In the face of an aluminium piston, a hardened steel disc takes the blows of a shock absorber's rod, which stops up to 60 J in 20 mm, or of a stop screw, up to 2,850 N; a ring behind it must spread them and also keep the disc in place. Depths count from the piston's face. The ring's seat is 21 mm across and 7.5 deep, and widens to 21.8 mm over its last 2.1 mm. The disc, 20 mm across, ends at 2.5 mm and has a knurled peg, 12.1 mm across, down to 5.5 mm. A 10.5 mm screw head stands in the middle, up to 6.2 mm below the face. Ring and disc go in from the front by hand press, in air at up to 10 bar. Make 1,600 yearly.

The ring has to give a little under each blow, grip a knurl and spring past an edge. Acetal does all three and is turned from rod.

It fills the seat from 2.5 to 7.5 mm, so it is 5 mm long. A barb, 21.6 mm across, snaps into the wider foot of the seat; ahead of it the ring tapers to 20.4 mm to lead it in. Above the barb the outside is 21.08 mm, a light press fit.

The 12 mm bore clears the screw head and grips the peg by 0.1 mm. The peg in turn props the ring from inside, so the barb can't easily fold out of its groove. The absorber presses hardest: 60 J over 20 mm is 3,000 N on average, and I allow half as much again for its peak, 4,500 N. Under the disc the ring bears on about 190 mm²: 4,500 / 190 = 24 MPa, well below the 60 MPa or so at which acetal yields.

The part in OpenSCAD (millimetres):

```openscad
// Buffer. Its end under the disc lies on z = 0, 2.5 mm below the piston's face; z runs deeper into the piston.

$fn = 96;

SEAM = 0.3;  // chamfers at the end under the disc
LEAD = 0.5;  // chamfer of the bore at the barb's end
BUFFER = [12, 21, 5];  // acetal ring in the piston's face: inside, seat, long
BUSH_OVER = 0.08;
BARB = 0.3;
BARB_L = 2;
BARB_LAND = 0.5;

// Revolves a half section, given by its corners [diameter, z], about Z.
module turned(corners) {
    rotate_extrude()
        polygon([for (c = corners) [c[0] / 2, c[1]]]);
}

// Goes into its seat with the barb first.
module barbed_ring(inside, seat, length) {
    outside = seat + BUSH_OVER;
    barb = seat + 2 * BARB;
    turned([
        [inside + 2 * SEAM, 0],
        [outside - 2 * SEAM, 0],
        [outside, SEAM],
        [outside, length - BARB_L],
        [barb, length - BARB_L],
        [barb, length - BARB_L + BARB_LAND],
        [seat - 2 * BARB, length],
        [inside + 2 * LEAD, length],
        [inside, length - LEAD],
        [inside, SEAM]
    ]);
}

barbed_ring(BUFFER[0], BUFFER[1], BUFFER[2]);
```
